Behind the swinging wrist of a welding robot there is an opening into the forearm. Through it the fitter reaches the screws at the forearm's far end. Close it against spatter and splashes.

Measure from the middle of the face round the opening. The face lies between two cheeks that are 88 mm apart, and is about 110 mm high. The opening runs from 31 mm on one side to 38.5 mm on the other, and 41 mm up and down. Four M4 threads lie 24 mm to each side and 48 mm up and down. A foam gasket, 2 mm thick when squeezed, goes underneath. The wrist comes within 16 mm of the face, at its upper or lower edge, at the end of its swing. There is no load beyond the gasket's pressure. We need 800 a year.

With no load and little depth to spare, a flat plate does the job. It is 2 mm DC01, laser cut and powder coated. No bends are needed, and the sheet is stiff enough to press soft foam between screws 96 mm apart.

It measures 85 × 106 mm. That leaves 1.5 mm to each cheek, so it drops in without scraping paint, and still overlaps the opening by 4 mm on its narrow side. The corners have 4 mm radius.

Four 4.5 mm holes match the threads above and below the opening, where the face is widest. Gasket, sheet and low button heads together stand a little over 6 mm out, so the wrist still passes with more than 9 mm to spare.

The model, in OpenSCAD:

```openscad
// Fork lid. The origin is the middle of its underside, which the gasket holds 2 mm out from the face; z points toward the wrist.

$fn = 96;

eps = 0.01;

clear = 4.5;  // clearance hole for M4

thick = 2;
size = [85, 106];
corner = 4;
screws = [24, 48];

module outline() {
    offset(r = corner)
        square([size.x - 2 * corner, size.y - 2 * corner], center = true);
}

// A flat piece on z = 0 with its holes.
difference() {
    linear_extrude(thick)
        outline();

    for (x = [-screws.x, screws.x], y = [-screws.y, screws.y])
        translate([x, y, -eps])
            cylinder(d = clear, h = thick + 2 * eps);
}
```
